- Ties two ball blocks on parallel shafts into one carriage, with a robot's tower standing on it.
- Datum: midway between the blocks, on their top faces; x along the shafts, y to the rear.
- Each block has M4 threads at x = ±12 mm and M5 threads at x = ±28 mm, at y = −25 mm (front) or 25 mm (rear).
- The tower's flat foot lies on top. Its M5 bolts go through to the blocks, and 4 mm dowels at x = −43 and 65 mm, y = −36 mm locate it.
- The rear block fixes the position. The front one must shift 0.3 mm in y while play is taken out, and is then locked.
- An adjusting bar hangs under the front, with M3 threads at x = ±28 mm, y = −40 mm.
- Load: 135 N upward, 149 mm in front of the datum; 60 N along x.
- 60 a year.

The foot lies flat on this plate, so no screw head may stand out of it. I saw it from 80 × 6 mm aluminium flat bar, 131 mm long, and the rest is holes.

The rear block is held by countersunk M4 screws, whose cones centre it. The front block's holes are 0.7 mm wider than normal clearance, the M5 ones included. Its button heads sit in flat 9 mm counterbores, so the block can slide until the play is gone and is then clamped.

The push at the tower's front tips it about the rear bolts, 50 mm behind the front ones. That pulls the front row with 135 × (149 + 25) / 50 = 470 N, 235 N for each M5 bolt. The plate is squeezed between foot and blocks and hardly bends.

It reaches further to the right than to the left, for the dowel at 65 mm. The two dowels are 108 mm apart and keep the tower square. Two M3 threads are in the right-hand edge.

CAD program (FreeCAD, mm):

```python
"""Carriage plate. Countersunk screws centre the rear ball block; the front one floats until the gib, the adjusting bar, has set it.

x = 0 is the tower's middle, 7 mm left of the brief's datum. OFFSET adds these 7 mm to the screws' x; the plate's ends and the dowels have them already."""

from math import radians, tan
import FreeCAD as App
import Part
from FreeCAD import Vector

UP = Vector(0, 0, 1)
RIGHT = Vector(1, 0, 0)
SIDES = (-1, 1)
PITCH = {2: 0.4, 2.5: 0.45, 3: 0.5, 4: 0.7, 5: 0.8, 6: 1, 8: 1}  # M8 is the fine thread
CLEAR = {2: 2.4, 2.5: 2.9, 3: 3.4, 4: 4.5, 5: 5.5}
COUNTERSINK = {3: 6.72, 4: 8.96}  # ISO 10642
DOME_SEAT = (9, 2.5)  # the counterbore of an M4 button head
DRILL_POINT = 140
TIGHT = 0.02
DOWEL = (4, 12)
SHAFT_SPAN = 24
BLOCK_OUT = 22
BLOCK_SCREW_X = 12
TOWER_BOLT_X = 28
BLOCK_SCREW_Y = 25
BLOCK_ADJUST = 0.7  # the front block's holes are so much wider
GIB = (10, 12)
GIB_GAP = 1
GIB_SCREW_X = 28
OFFSET = 7
CARRIAGE_X, CARRIAGE_Y, CARRIAGE_T, CARRIAGE_HOLES = (-45, 86), (-45, 35), 6, (-37, 27)
CARRIAGE_DOWELS = [(-36, -36), (72, -36)]
TOWER_BOLTS = [(OFFSET + a * TOWER_BOLT_X, b * BLOCK_SCREW_Y) for a in SIDES for b in SIDES]
BLOCK_SCREWS = [(OFFSET + a * BLOCK_SCREW_X, b * BLOCK_SCREW_Y) for a in SIDES for b in SIDES]
GIB_Y = -SHAFT_SPAN / 2 - BLOCK_OUT - GIB_GAP - GIB[0] / 2
GIB_SCREWS = [(s * GIB_SCREW_X, 0) for s in SIDES]


def level(points, z, origin=(0, 0)):
    return [Vector(origin[0] + x, origin[1] + y, z) for x, y in points]


def box(x, y, z):
    return Part.makeBox(x[1] - x[0], y[1] - y[0], z[1] - z[0], Vector(x[0], y[0], z[0]))


def holes(shape, points, out, d, depth, point=False, sink=None):
    """Holes from a face; point: a blind hole ends in the drill's cone; sink: the diameter of a 90 degree mouth."""
    into = out * -1
    for p in points:
        shape = shape.cut(Part.makeCylinder(d / 2, depth, p, into))
        if point:
            tip = d / 2 / tan(radians(DRILL_POINT / 2))
            shape = shape.cut(Part.makeCone(d / 2, 0, tip, p + into * depth, into))
        if sink:
            shape = shape.cut(Part.makeCone(sink / 2, d / 2, (sink - d) / 2, p, into))
    return shape


def tapped(shape, points, out, size, depth):
    shape = holes(shape, points, out, size, depth)
    return holes(shape, points, out, size - PITCH[size], depth + 3 * PITCH[size], point=True)


def countersunk(shape, points, out, size, depth):
    return holes(shape, points, out, CLEAR[size], depth, sink=COUNTERSINK[size])


plate = box(CARRIAGE_X, CARRIAGE_Y, (0, CARRIAGE_T))
plate = holes(plate, level(TOWER_BOLTS[1::2], CARRIAGE_T), UP, CLEAR[5], CARRIAGE_T)
plate = countersunk(plate, level(BLOCK_SCREWS[1::2], CARRIAGE_T), UP, 4, CARRIAGE_T)
plate = holes(plate, level(TOWER_BOLTS[::2], CARRIAGE_T), UP, CLEAR[5] + BLOCK_ADJUST, CARRIAGE_T)
plate = holes(plate, level(BLOCK_SCREWS[::2], CARRIAGE_T), UP, CLEAR[4] + BLOCK_ADJUST, CARRIAGE_T)
plate = holes(plate, level(BLOCK_SCREWS[::2], CARRIAGE_T), UP, *DOME_SEAT)
plate = countersunk(plate, level(GIB_SCREWS, CARRIAGE_T, (OFFSET, GIB_Y)), UP, 3, CARRIAGE_T)
plate = holes(plate, level(CARRIAGE_DOWELS, CARRIAGE_T), UP, DOWEL[0] - TIGHT, CARRIAGE_T)
plate = tapped(plate, [Vector(CARRIAGE_X[1], y, CARRIAGE_T / 2) for y in CARRIAGE_HOLES], RIGHT, 3, 6)

result = plate.removeSplitter()
Part.show(result)
```
